The generator in this job loses 4.5 kW as heat, and a fan on its own shaft must carry that away.

Datum: a shaft shoulder of 80 mm diameter, z toward the drive end. From there the shaft is 70.1 mm in diameter up to a bearing at z 85. A key, 20 x 12 x 56 mm, is centred at z 35 and stands 4.5 mm out of the shaft. The frame is 426 mm wide inside. Air comes along the shaft from the shoulder's side, past windings that end at z −30, and leaves outward through openings from z 4 to z 66.

Speed is 1,529 rpm, with trips at 1,725 rpm. We look for about 0.19 m³/s, which warms the air by 20 K. The shaft may run 60 K warmer than at fitting. Twelve fans a year.

Air arrives along the shaft and must leave outward, so this is a radial fan: nine straight blades on a disc that closes the drive side and turns the air.

It is sand cast in A356, since hub, disc and blades in one piece leave nothing to work loose. The disc is 380 mm across and 8 mm thick, 23 mm clear of the frame. The blades are 62 mm deep, as wide as the openings, and run from 107 to 183 mm radius, which leaves an open eye round the hub.

The pattern is drawn off the disc, so blades and hub taper by 1.5°. A blade thins from 9 to about 5.8 mm at its free edge, with 3 mm fillets at its root.

The 70 mm bore shrinks on with 0.1 mm. Aluminium loses about 0.05 mm of that at 60 K, so a keyway secures the drive. The fan is faced, bored and balanced. Airflow is to be tested.

The part in CadQuery (millimetres):

```python
"""Fan."""

import cadquery as cq

LEAD_IN = 1  # chamfer of turned edges
KEYS = {10: (8, 5, 3.3), 14: (9, 5.5, 3.8), 16: (10, 6, 4.3), 18: (11, 7, 4.4), 20: (12, 7.5, 4.9), 28: (16, 10, 6.4)}  # DIN 6885 by width: height, depth in the shaft, depth in the hub
KEYWAY_R = 0.5
FAN_D, FAN_HUB, FAN_BORE, FAN_DEPTH, FAN_T, FAN_BLADES, DRAFT = 380, 104, 70, 62, 8, 9, 1.5


def keyway(d, width, span):
    """A DIN 6885 keyway on the +x side of a bore."""
    return (
        cq.Workplane("XY", origin=(0, 0, span[0]))
        .box(d / 2 + KEYS[width][2], width, span[1] - span[0], centered=(False, True, False))
        .edges("|Z and >X")
        .fillet(KEYWAY_R)
    )


def keyed_bore(part, bore, key, width):
    return (
        part.cut(cq.Workplane("XY").circle(bore / 2).extrude(width))
        .edges("%CIRCLE")
        .filter(lambda edge: abs(2 * edge.radius() - bore) < 0.01)
        .chamfer(LEAD_IN)
        .cut(keyway(bore, key, (0, width)))
    )


FAN_KEY = (FAN_BORE, 20)

fan = (
    cq.Workplane("XY", origin=(0, 0, FAN_DEPTH))
    .circle(FAN_HUB / 2)
    .polarArray(145, 0, 360, FAN_BLADES)
    .slot2D(76, 9)
    .extrude(-FAN_DEPTH, taper=DRAFT)
)
fan = fan.union(cq.Workplane("XY", origin=(0, 0, FAN_DEPTH)).circle(FAN_D / 2).extrude(FAN_T))
fan = (
    fan.edges()
    .filter(lambda edge: abs(edge.Center().z - FAN_DEPTH) < 0.1 and edge.Length() < FAN_D)
    .fillet(3)
)

result = keyed_bore(fan, *FAN_KEY, FAN_DEPTH + FAN_T)
```
